A level shelf behind a gantry carriage's upright plate carries the cross drive. From the plate's rear face and centre line, with left and right as seen from the front, the pinion's axis is 170 mm back and 85 left. Its reducer's 90 mm nose dips into the shelf; the drive goes in 8 mm clear of mesh, and four M10 screws hold it on a 120 mm square. The pinion's helical teeth meet the rack 138 back and 26 below the shelf; they push sideways with 3.5 kN, and with it 1.3 kN back and 1.2 kN up (when they push right) or down (when they push left). Also needed: a 9 mm hole 170 back, 115 right; M12 x 1 switches 83 back, 145 each side; an M10 stud 44 back, 95 left; an M8 earth screw 226 back, 148 right; M6 screws 113 and 139 back, 150 right. The plate's M8 screws come at 45 and 125 each side, its 8 mm pins at 15. On a rear face 251 back, M8 screws hold brackets at 65 and 105 left, 32 and 68 right. It travels, so mass counts. Twelve a year.

The shelf rides with the carriage, so I rout it from 6061-T6 tooling plate, about a third of steel's weight. It is 251 x 330 mm.

The edges set the thickness. M8 threads enter front and rear, and 25 mm leaves 8.5 mm of metal above and below each.

The pinion's 3.5 kN acts at its teeth, 138 mm behind the joint, and twists the shelf with about 480 N m. The 1.3 kN back, 85 mm off centre, brings that to about 600 N m. The outer screws, 250 mm apart, answer with 2.4 kN each. The 1.2 kN up tips the shelf with about 170 N m, and the 1.3 kN back, 38 mm below the screws, adds 50. The screws sit only 12.5 mm from its faces: that is another 4.4 kN in each of the four. An outer screw so sees about 7 kN, and an M8 of class 8.8 is tightened to about 16. The two pins take the sideways push and the thrust up or down, 1.75 and 0.6 kN each. The push, 38 mm below them, and the thrust, 85 mm off centre, turn the shelf against each other; the 30 N m that remain put another 1 kN up or down on each pin, as they stand 30 mm apart. Together that is 2.4 kN, about 47 MPa in each, so the joint doesn't rely on friction.

The nose gets a 108 mm hole. With the drive standing 8 mm out of mesh, the nose reaches 45 + 8 = 53 mm from the hole's centre, and the hole allows 54. Behind it 27 mm of plate remain for the bracket's threads. The pin holes are reamed through the carriage plate with the shelf screwed on, because two separately drilled pairs would not line up.

The part in CadQuery (millimetres):

```python
"""Carriage shelf. x runs forward from its rear edge, so the carriage plate's rear face is at x = 251; y runs from the centre line to the right, as seen from the front."""

import math
import cadquery as cq

SEAT_T = 16
COVER_T = 2
BLOCKS = {35: (70, 55, 112, 7.5, 50, 8, 12), 30: (60, 45, 97, 7, 40, 8, 12), 25: (48, 40, 84, 5.5, 35, 6, 9)}
MODULE = 3
TEETH = 20
TOOTH_PITCH = 10
PITCH_R = TEETH * TOOTH_PITCH / (2 * math.pi)
RACK = 29
RACK_BACK = 9
RACK_PITCH_LINE = RACK - MODULE - RACK_BACK  # from the screws that hold the rack on the bridge
MESH = RACK_PITCH_LINE + PITCH_R  # from the rack's screws to the pinion's axis
DRIVE_BOLT = 60
NOSE_HOLE = 108
HOST_T = 25
HOST_EDGE = 81
ADJUSTER_BOLT = 20
HOLLOW_SCREW = (8, 35, 5.3)
BRIDGE_X = 2220
BEAM_W = 120
BEAM_FRONT = BRIDGE_X + BEAM_W / 2
TROUGH_Z = 3858
CARRIAGE_Y = 1510
CARRIAGE_BACK = BEAM_FRONT + SEAT_T + BLOCKS[30][1]
SHELF_HALF = 165
SHELF_BOLTS = (-125, -45, 45, 125)
SHELF_DOWELS = (-15, 15)
Y_PINION_X = BRIDGE_X - MESH
SHELF_BACK = Y_PINION_X - HOST_EDGE
Y_DRIVE_AT, Y_FELT_AT, Y_SENSORS, SHELF_EARTH = -85, 115, [(BRIDGE_X + 38, y) for y in (-145, 145)], (25, 148)
LUBRICATOR_AT = (2297, -95)
CABLE_ARM_BOLTS = [(2202, 150), (2228, 150)]
CHAINS = {"X": (200, 90, 110, 80, 16, 7, 43, 8), "Y": (125, 60, 90, 40, 8, 6, 18, 15), "Z": (80, 50, 80, 35, 8, 6, 6, 59)}
Y_BEND = (2108, 690, TROUGH_Z + COVER_T + CHAINS["Y"][3] / 2 + CHAINS["Y"][0])
PITCH = {5: 0.8, 6: 1, 8: 1.25, 10: 1.5, 12: 1.75, 16: 2, 20: 2.5}
CLEAR = {5: 5.5, 6: 6.6, 8: 9, 10: 11, 12: 13.5, 16: 17.5, 20: 22}
DOWEL = 8
DOWEL_L = 30


def corners(a, b, x=0, y=0):
    return [(x + i * a, y + j * b) for i in (-1, 1) for j in (-1, 1)]


def chain_end(axis, moving):
    """The middle of a chain's last link, from the centre of its bend."""
    return (CHAINS[axis][7 if moving else 6] - 0.5) * CHAINS[axis][1]


def turned(*profile):
    """The solid that a profile of (radius, z) sweeps about z."""
    return cq.Workplane("XZ").polyline(profile).close().revolve(360, (0, 0, 0), (0, 1, 0)).val()


def tap(m, depth, places):
    """Blind threads, with the core hole and the drill's point below them."""
    core, drilled = round(m - PITCH[m] + 0.001, 1) / 2, depth + 1.75 * PITCH[m]
    tool = turned((0, 0), (m / 2, 0), (m / 2, -depth), (core, -depth), (core, -drilled), (0, -drilled - 0.6 * core))
    return places.eachpoint(lambda loc: tool.moved(loc), True)


def dowel_holes(places, depth=DOWEL_L / 2):
    tool = turned((0, 0), (DOWEL / 2, 0), (DOWEL / 2, -depth - 2), (0, -depth - 2 - 0.3 * DOWEL))
    return places.eachpoint(lambda loc: tool.moved(loc), True)


Y_DRIVER_Y = Y_BEND[1] + chain_end("Y", True) - CARRIAGE_Y
Y_DRIVER_BOLTS = (-18, 18)

depth, drive = CARRIAGE_BACK - SHELF_BACK, HOST_EDGE
front = cq.Workplane("YZ", origin=(depth, 0, HOST_T / 2))
rear = cq.Workplane(cq.Plane(origin=(0, 0, HOST_T / 2), xDir=(0, 1, 0), normal=(-1, 0, 0)))
top = cq.Workplane("XY", origin=(0, 0, HOST_T))

result = (
    cq.Workplane("XY")
    .box(depth, 2 * SHELF_HALF, HOST_T, centered=(False, True, False))
    .edges("|Z")
    .fillet(10)
    .faces(">Z")
    .workplane(origin=(0, 0, HOST_T))
    .pushPoints([(drive, Y_DRIVE_AT)])
    .hole(NOSE_HOLE)
    .pushPoints(corners(DRIVE_BOLT, DRIVE_BOLT, drive, Y_DRIVE_AT) + [(LUBRICATOR_AT[0] - SHELF_BACK, LUBRICATOR_AT[1])])
    .hole(10)
    .pushPoints([(drive, Y_FELT_AT)])
    .hole(CLEAR[HOLLOW_SCREW[0]])
    .pushPoints([(x - SHELF_BACK, y) for x, y in Y_SENSORS])
    .hole(12)
    .pushPoints([SHELF_EARTH])
    .hole(8)
    .cut(tap(8, 24, front.pushPoints([(y, 0) for y in SHELF_BOLTS])))
    .cut(dowel_holes(front.pushPoints([(y, 0) for y in SHELF_DOWELS])))
    .cut(tap(8, 18, rear.pushPoints([(y, 0) for y in (Y_DRIVE_AT - ADJUSTER_BOLT, Y_DRIVE_AT + ADJUSTER_BOLT, *(Y_DRIVER_Y + d for d in Y_DRIVER_BOLTS))])))
    .cut(tap(6, 15, top.pushPoints([(x - SHELF_BACK, y) for x, y in CABLE_ARM_BOLTS])))
)
```
